Design the support for the free end of a small rope capstan in the shoulder of a force-feedback arm. Without it, the rope's pull would wear out the motor's own bearing.

Distances count outward from the cheek plate's face, and from the capstan's axis.

1. Bearing: 12 x 21 x 5 mm, from 19.5 to 24.5 mm, on the axis.
2. The cheek has two M4 threads, 18 mm to each side and 16.5 mm from the axis, on the side away from the rope drum. The heads of four motor screws stand 1.65 mm off the cheek and reach 10.6 mm from the axis toward these threads.
3. The rope runs between 0.5 and 17.5 mm and must stay free toward the drum.
4. The drum's rim comes within 7 mm of the axis and reaches 16 mm out. Above it a roller sweeps to 19 mm from the axis.
5. A spring barrel passes at 26 mm.
6. Load on the bearing: up to 125 N, mainly sideways.
7. 80 a year, dry indoor use.

The bearing has to sit over a drum that almost touches the capstan, so the support must reach in from the far side. I mill it from one block of 6061: a wall on the two screws, and a 6.5 mm thick arm above the rope.

The arm starts 18 mm from the cheek, 2 mm clear of the drum, and ends at 24.5 mm, below the barrel. Round the bearing it keeps 3.5 mm of wall, which puts its nose 14 mm from the axis, short of the roller. The seat is open outward, with a 1.5 mm lip behind the bearing.

The wall is 11 mm thick and 47 mm wide, with its width along the main pull. It starts 11 mm from the axis, 0.4 mm clear of the motor screws' heads. As the bearing lies 16.5 mm from the screws, 125 N also twists the part with 2.1 N m, or 57 N at each screw.

The screw heads are sunk 7.5 mm. The plain screw holes let the bearing centre the bridge before it is tightened.

CAD program (CadQuery, mm):

```python
"""Capstan bridge."""

from math import acos, atan2, cos, hypot, sin
import cadquery as cq

MOTOR_D = 40
MOTOR_FLANGE = 4
CAPSTAN_BEARING = (12, 21, 5)
BRIDGE_END, BRIDGE_LIP, BRIDGE_WALL, BRIDGE_FOOT, BRIDGE_GRIP, BRIDGE_BOLT_X, BRIDGE_BOLT_Y = 28.5, 1.5, 3.5, 11, 17, 18, 16.5
CLEARANCE = {2.5: 2.9, 3: 3.4, 4: 4.5, 5: 5.5, 6: 6.6, 8: 9}
COUNTERBORE = {4: 7.6, 5: 9.5}
LEAD_IN = 0.4
SEAT_TIGHT = 0.016


def band(plane, *circles):
    """The outline of a band round circles (x, y, r), given counter-clockwise."""
    ends = []
    for (x0, y0, r0), (x1, y1, r1) in zip(circles, circles[1:] + circles[:1]):
        dx, dy = x1 - x0, y1 - y0
        out = atan2(dy, dx) - acos((r0 - r1) / hypot(dx, dy))
        ends.append((
            (x0 + r0 * cos(out), y0 + r0 * sin(out)),
            (x1 + r1 * cos(out), y1 + r1 * sin(out)),
        ))
    outline = plane.moveTo(*ends[0][0])
    for (_, b), (c, _) in zip(ends, ends[1:] + ends[:1]):
        outline = outline.lineTo(*b).tangentArcPoint(c, relative=False)
    return outline.close()


BRIDGE_BOLTS = [(side * BRIDGE_BOLT_X, BRIDGE_BOLT_Y) for side in (-1, 1)]


def bridge(bearing, end):
    """Carries a capstan's free end; z counts from the motor's face, so the cheek's face lies at z = 4. The bearing centres it: its screws are tightened before the rope is tensioned."""
    _, outside, width = bearing
    body = band(
        cq.Workplane("XY", origin=(0, 0, MOTOR_FLANGE)),
        (0, 0, outside / 2 + BRIDGE_WALL),
        *((x, y, BRIDGE_FOOT / 2) for x, y in BRIDGE_BOLTS[::-1]),
    ).extrude(end - MOTOR_FLANGE)
    room = cq.Workplane("XY", origin=(0, -MOTOR_D, 0)).box(
        2 * MOTOR_D,
        MOTOR_D + BRIDGE_BOLT_Y - BRIDGE_FOOT / 2,
        end - width - BRIDGE_LIP,
        centered=(True, False, False),
    )
    return (
        body.cut(room)
        .faces(">Z").workplane(origin=(0, 0, end))
        .cboreHole(outside - 2, outside - SEAT_TIGHT, width)
        # between the feet's arcs and the band's own arc in radius
        .faces(">Z").edges(cq.selectors.RadiusNthSelector(1))
        .chamfer(LEAD_IN)
    )


result = (
    bridge(CAPSTAN_BEARING, BRIDGE_END)
    .faces(">Z").workplane(origin=(0, 0, BRIDGE_END))
    .pushPoints(BRIDGE_BOLTS)
    .cboreHole(CLEARANCE[4], COUNTERBORE[4], BRIDGE_END - MOTOR_FLANGE - BRIDGE_GRIP)
)
```
